- One of two feet that carry a horizontal track, on which a carriage moves ice cream cups.
- Datum: the floor's top, below the rear face of the track's 10 mm back plate, at the stand's middle.
- Floor threads, M6: 30 mm left and right, at 30 and 58 mm forward.
- Back plate threads, M6: 15 mm left and right, at heights 205 and 255 mm. The plate's lower edge is 195 mm up.
- A 6 mm gusset, 150 mm high, is welded into the front corner.
- Room: a drip tray 82 mm forward, a freezer wall 20 mm behind.
- Loads: 60 N along the track, 275 mm up, and 5 N m that tips the track forward. The cup hangs 278 mm forward and should sink less than 0.5 mm.
- Wet with drips at times.
- 600 a year.

Stiffness against tipping decides this one, because the cup hangs far in front. I fold the stand from 6 mm S235 plate, 80 mm wide, into an L. The upright is 267 mm high and lies behind the back plate. The foot reaches 72 mm forward, towards the load, and stays 10 mm clear of the tray.

Between the gusset's top and the lower screws, 55 mm of plate is free to bend. With I = 80 x 6³ / 12 = 1,440 mm⁴, 5 N m turns it by 5,000 x 55 / (205,000 x 1,440) = 0.0009 rad. From this bend alone the cup sinks by about 0.26 mm, and the floor's own give comes on top. Along the track the plate stands on edge, and 60 N at 275 mm gives under 3 MPa.

All eight holes are 6.6 mm, so the track can be set straight before the screws are tightened. Laser cutting and one fold suit 600 a year. The stand is zinc-plated after the gusset is welded in, against the drips.

CAD program (FreeCAD, mm):

```python
"""Track stand. Its origin is on the floor, under the back plate's rear face."""

import math

import FreeCAD as App
import Part
from FreeCAD import Vector

FLOOR_Z = 240
TRACK_Z = 515
STAND_W = 80
STAND_T = 6
STAND_FOOT = 72
STAND_SCREWS, STAND_BOLTS = [(i * 15, z) for i in (-1, 1) for z in (-70, -20)], [(i * 30, y) for i in (-1, 1) for y in (30, 58)]
CLEAR = {3: 3.4, 4: 4.5, 5: 5.5, 6: 6.6, 8: 9}


def bent(foot, height, t, r=None):
    """The section of a folded sheet, with inside radius r."""
    r = r or t
    x = -STAND_W / 2
    cy, cz = -r, t + r  # centre of the bend

    def point(y, z):
        return Vector(x, y, z)

    def bend(radius):
        d = radius * math.sqrt(0.5)
        return Part.Arc(point(cy, cz - radius), point(cy + d, cz - d), point(cy + radius, cz)).toShape()

    return Part.Face(Part.Wire([
        Part.makeLine(point(-foot, 0), point(cy, 0)),
        bend(r + t),
        Part.makeLine(point(t, cz), point(t, height)),
        Part.makeLine(point(t, height), point(0, height)),
        Part.makeLine(point(0, height), point(0, cz)),
        bend(r),
        Part.makeLine(point(cy, t), point(-foot, t)),
        Part.makeLine(point(-foot, t), point(-foot, 0)),
    ]))


def holes(d, spots, axis):
    return [Part.makeCylinder(d / 2, STAND_T, spot, axis) for spot in spots]


stand = bent(STAND_FOOT, TRACK_Z - FLOOR_Z - 8, STAND_T).extrude(Vector(STAND_W, 0, 0))
stand = stand.cut(holes(CLEAR[6], [Vector(x, -y, 0) for x, y in STAND_BOLTS], Vector(0, 0, 1)))
stand = stand.cut(holes(CLEAR[6], [Vector(x, 0, TRACK_Z - FLOOR_Z + z) for x, z in STAND_SCREWS], Vector(0, 1, 0)))

result = stand
Part.show(result)
```
